- One of two upright guides for the carriage of a small lift.
- Datum: underside of the lift's base, z up, in mm.
- Base and cap each have a blind 6 mm seat, 4 deep. The seat floors are at z 2 and z 129.5.
- The carriage runs on two polymer bushes per rod, bore 6.05, length 6, centres 23.5 apart. It travels 90; its lower bush centre moves between z 9 and z 99.
- The hanging load presses the two bushes against the rod in opposite directions, with 80 N each.
- Base and cap are joined by a folded shell, whose hole pitch varies by a few tenths.
- Dry rooms, no regular oiling.
- Needed: 800 a year.

Polymer bushes want a hard, smooth shaft, and ground and hardened 6 mm shafting comes ready in that form. The rod only has to be cut to length and chamfered by 0.4 mm, so it enters seats and bushes without scraping them.

The worst bending comes at either end of the travel. The two 80 N forces then leave 15.2 N at the far seat, 95 mm away, which makes 1.45 N m. In a 6 mm rod that is 68 MPa, low for hardened steel.

The seats hold the rod sideways and need no thread or screw. Its length is 127.2 mm, 0.3 mm less than the distance between the seat floors. That play takes up the shell's hole pitch. A rod without it could keep base and cap apart, and the shell's screws wouldn't line up.

CAD program (FreeCAD, mm):

```python
"""Lift rod. z = 0 is its lower end, which stands on the base's seat floor, 2 above the underside of the lift's base."""

import FreeCAD as App
import Part
from FreeCAD import Vector

END_T = 6
LIFT_H = 131.5
ROD_D = 6
ROD_CHAMFER = 0.4
END_PLAY = 0.3                                            # of the rod between its seat floors; it takes up the shell's hole pitch


def turned(*corners):
    """Revolves corners (radius, z) about z."""
    points = [Vector(x, 0, z) for x, z in corners]
    face = Part.Face(Part.makePolygon(points + points[:1]))
    return face.revolve(Vector(0, 0, 0), Vector(0, 0, 1), 360)


LIFT_ROD_L = LIFT_H - 2 * (END_T - 4) - END_PLAY
length = LIFT_ROD_L

r = ROD_D / 2 - 0.01         # drawn 0.02 under size; the ground stock is 6 h6, so 5.992 to 6
rod = turned((0, 0), (r - ROD_CHAMFER, 0), (r, ROD_CHAMFER), (r, length - ROD_CHAMFER), (r - ROD_CHAMFER, length), (0, length))

result = rod
Part.show(result)
```
